Two of these form the elbow hinge of a prosthetic arm, so 80 are needed a year. Each joins an 8 mm thick forearm ear, whose inner face lies against the wearer's padding, to a cuff arm that turns outside it; from the ear's outer face the arm spans 0.5 to 10 mm outward and has a 12.5 mm hole. The operating cord loads the arm with up to 275 N across the hinge, 4.5 mm outside the ear; the joint bends 130 degrees all day, a fitter must be able to undo it with a spanner, and it may stand no more than 7 mm proud of the arm.

The bolt has to be fast in the ear and a bearing for the arm. A 12 mm shank, 10.3 mm long, leaves 0.3 mm between the arm and the head when the bolt is tight. A conical shoulder, 1.6 mm deep, seats in the ear and centres it. The arm's friction twists the bolt to and fro at every bend and could work it loose, so its thread is set in a thread lock for plastics, which a spanner still undoes.

The thread is a coarse round 11 x 2 mm, which powder printing reproduces. It stops 0.3 mm short of the ear's inner face, so nothing touches the padding.

The cord bends the bolt at its seat: 275 N × 4.5 mm = 1240 N mm, over 98 mm³ for the 10 mm threaded section, is 13 MPa. Sintered PA12 bears that, and it slides well in a plain hole.

The head is a 15 mm hexagon, 4.5 mm thick, with its corners and rim rounded so that it does not catch a sleeve.

The model, in CadQuery:

```python
"""Elbow bolt. Its conical shoulder is screwed tight into the ear, and the cuff's arm turns on its shank; the thread ends short of the wearer's skin.
Only the main cord loads it: 275 N at most, 4.5 from the seat, which is 13 MPa in the thread."""

import math
import cadquery as cq

EAR_IN = 40
EAR_OUT = 48
ARM_OUT = 58
ELBOW_BOLT_D = 12
ELBOW_BOLT_AF = 15
ELBOW_BOLT_HEAD = 4.5
ELBOW_BOLT_PLAY = 0.3
ELBOW_THREAD = (11, 2, 1)
ELBOW_CONE = 1.6


def rod(a, b, d):
    axis = cq.Vector(b) - cq.Vector(a)
    return cq.Workplane(obj=cq.Solid.makeCylinder(d / 2, axis.Length, cq.Vector(a), axis))


def thread(size, x0, x1, play):
    """A round right-hand thread along x, as prints have it: an off-centre circle that turns once in each pitch."""
    d, pitch, depth = size
    turns = range(math.floor(x0 / pitch), math.ceil(x1 / pitch))
    circle = (
        cq.Workplane("YZ", origin=(turns[0] * pitch, 0, 0))
        .moveTo(depth / 2, 0)
        .circle((d - depth) / 2 + play)
        .val()
    )
    turn = cq.Solid.extrudeLinearWithRotation(
        circle, [], cq.Vector(0, 0, 0), cq.Vector(pitch, 0, 0), 360
    ).Solids()[0]
    others = [turn.moved(cq.Location(cq.Vector(k * pitch, 0, 0))) for k in range(1, len(turns))]
    box = cq.Workplane("XY", origin=((x0 + x1) / 2, 0, 0)).box(x1 - x0, 2 * d, 2 * d)
    return (
        cq.Workplane(obj=turn)
        .union(cq.Workplane().newObject(others), clean=False)
        .intersect(box, clean=False)
    )


def elbow_cone():
    """A bolt's shoulder, from its shank down to the root of its thread, and the seat that it is screwed into."""
    return (
        cq.Workplane("XY")
        .polyline([(0, 0), (ELBOW_CONE, 0), (ELBOW_CONE, ELBOW_BOLT_D / 2 - ELBOW_CONE), (0, ELBOW_BOLT_D / 2)])
        .close()
        .revolve(360, (0, 0, 0), (1, 0, 0))
    )


shank, length, (d, _, depth) = ARM_OUT - EAR_OUT + ELBOW_BOLT_PLAY, EAR_OUT - EAR_IN - 0.3, ELBOW_THREAD
tip = (
    cq.Workplane("XY")
    .polyline([(-1, 0), (length, 0), (length, d / 2 - depth - 0.2), (length - 2, d / 2 - depth + 1.8), (-1, d / 2 + 1)])
    .close()
    .revolve(360, (0, 0, 0), (1, 0, 0))
)
head = (
    cq.Workplane("YZ", origin=(-shank, 0, 0))
    .polygon(6, ELBOW_BOLT_AF / math.cos(math.radians(30)))
    .extrude(-ELBOW_BOLT_HEAD)
    .edges("|X")
    .fillet(3)
    .faces("<X")
    .edges()
    .fillet(1.2)
)
bolt = (
    thread(ELBOW_THREAD, -0.5, length + 0.5, 0)
    .intersect(tip, clean=False)
    .union(elbow_cone().add(rod((0, 0, 0), (-shank, 0, 0), ELBOW_BOLT_D)))
    .union(head)
)

result = bolt
```
